Under the table of a wafer stage hangs the coil of a linear motor, with its fin in a magnet track. I need the piece that joins coil to table, 40 a year.

Measure from the table's lapped underside (z 0), the mouth of the track (y 0, away from the magnets positive) and the coil's middle (x 0). The coil's bar has a body 198 mm long, 18 mm high and 15 mm thick. Its back is at y 20 and its centre at z -24, with five M4 threads 40 mm apart from x -80 to 80. The fin has 0.45 mm of air a side.

The room ends at the bridge's floor, z -38, and at the encoder's saddle, y 39. The table comes last: by then the coil lies in the track, and the piece is drawn up by four M5 screws from above, through holes at x -70, -20, 30 and 80, all at y 15.

The motor pushes with up to 298 N along x. The table carries the wafer chuck and mustn't be bent by what hangs from it. Cleanroom, 20 °C.

Height is the critical size, because the fin has 0.45 mm a side and an M4 screw in its hole can shift 0.25 mm. The coil's bar therefore stands on the lower wall of a groove, which fixes its height; the screws only pull it back against the groove's floor. The groove is 18.5 mm high for the 18 mm bar.

The piece is a C-shaped bar, 170 × 22 × 36 mm. Its bottom clears the bridge's floor by 2 mm, with a 3 mm lower wall. The back wall is 10 mm thick and takes the five M4 heads flush. The top wall, 14.5 mm, has room for four M5 threads, 10 mm deep, so the screws can come down through the table.

The motor's 298 N, 24 mm down, tips the hanger with 7 N·m. Over screws spread across 150 mm that is about 48 N.

I mill profile and groove in one set-up from 6061-T6. The top is lapped, so that tightening can't bow the table, and the piece is hard anodised.

The part in FreeCAD (millimetres):

```python
"""Coil hanger. Hangs under z = 0; the coil bar stands on the groove's lower wall, and lies against its floor on y = 0, which is 20 behind the track's mouth."""

import FreeCAD as App
import Part
from FreeCAD import Vector

DOWN = Vector(0, 0, -1)
FRONT = Vector(0, -1, 0)
PITCH = {3: 0.5, 4: 0.7, 5: 0.8, 6: 1, 8: 1.25, 10: 1.5, 12: 1.75}
CLEARANCE = {3: 3.4, 4: 4.5, 5: 5.5, 6: 6.6, 10: 11}
COUNTERBORE = {3: 6, 4: 7.5, 5: 9.5, 6: 11, 10: 18}
YOKE_T = 28
COIL_HEAD = 18
COIL_SETBACK = 20
COIL_SCREWS = (-80, -40, 0, 40, 80)
TROUGH_H = 65
BRIDGE_MOUTH_Y = 8  # the track's mouth, from the bridge's middle; it opens to the rear
BRIDGE_COIL_H = TROUGH_H + YOKE_T / 2
TABLE_H = 128
TABLE_T = 23
TABLE_LOW_H = TABLE_H - TABLE_T
LAND_T = 2
HANGER_SCREWS = (-75, -25, 25, 75)
HANGER_SCREW_Y = 23
HANGER_L, HANGER_FRONT, HANGER_LEG, HANGER_GAP, HANGER_LEDGE, COIL_SCREW_SUNK = 170, 16, 10, 0.5, 3, 4
HANGER_X = -5  # the coil's middle, from the table's; HANGER_SCREWS are measured from the table's
HANGER_Y, HANGER_H = BRIDGE_MOUTH_Y + COIL_SETBACK, TABLE_LOW_H - LAND_T


def block(xs, ys, zs):
    return Part.makeBox(xs[1] - xs[0], ys[1] - ys[0], zs[1] - zs[0], Vector(xs[0], ys[0], zs[0]))


def stepped(shape, mouths, way, *steps):
    """Cuts stepped holes along way, from (diameter, depth) of each step, the widest first."""
    for mouth in mouths:
        for d, depth in steps:
            shape = shape.cut(Part.makeCylinder(d / 2, depth, mouth, way))
    return shape


def tapped(shape, mouths, way, size, depth):
    """The core hole goes three pitches past the thread."""
    return stepped(shape, mouths, way, (size, depth), (size - PITCH[size], depth + 3 * PITCH[size]))


def counterbored(shape, mouths, way, size, sunk, through):
    return stepped(shape, mouths, way, (COUNTERBORE[size], sunk), (CLEARANCE[size], through))


HANGER_COIL_Z = BRIDGE_COIL_H - HANGER_H
HANGER_GROOVE = (HANGER_COIL_Z - COIL_HEAD / 2, HANGER_COIL_Z + COIL_HEAD / 2 + HANGER_GAP)

hanger = block((-HANGER_L / 2, HANGER_L / 2), (HANGER_FRONT - HANGER_Y, HANGER_LEG), (HANGER_GROOVE[0] - HANGER_LEDGE, 0))
hanger = hanger.cut(block((-HANGER_L, HANGER_L), (HANGER_FRONT - HANGER_Y, 0), HANGER_GROOVE))
hanger = counterbored(hanger, [Vector(x, HANGER_LEG, HANGER_COIL_Z) for x in COIL_SCREWS], FRONT, 4, COIL_SCREW_SUNK, HANGER_LEG)
hanger = tapped(hanger, [Vector(x - HANGER_X, HANGER_SCREW_Y - HANGER_Y, 0) for x in HANGER_SCREWS], DOWN, 5, 10)

result = hanger
Part.show(result)
```
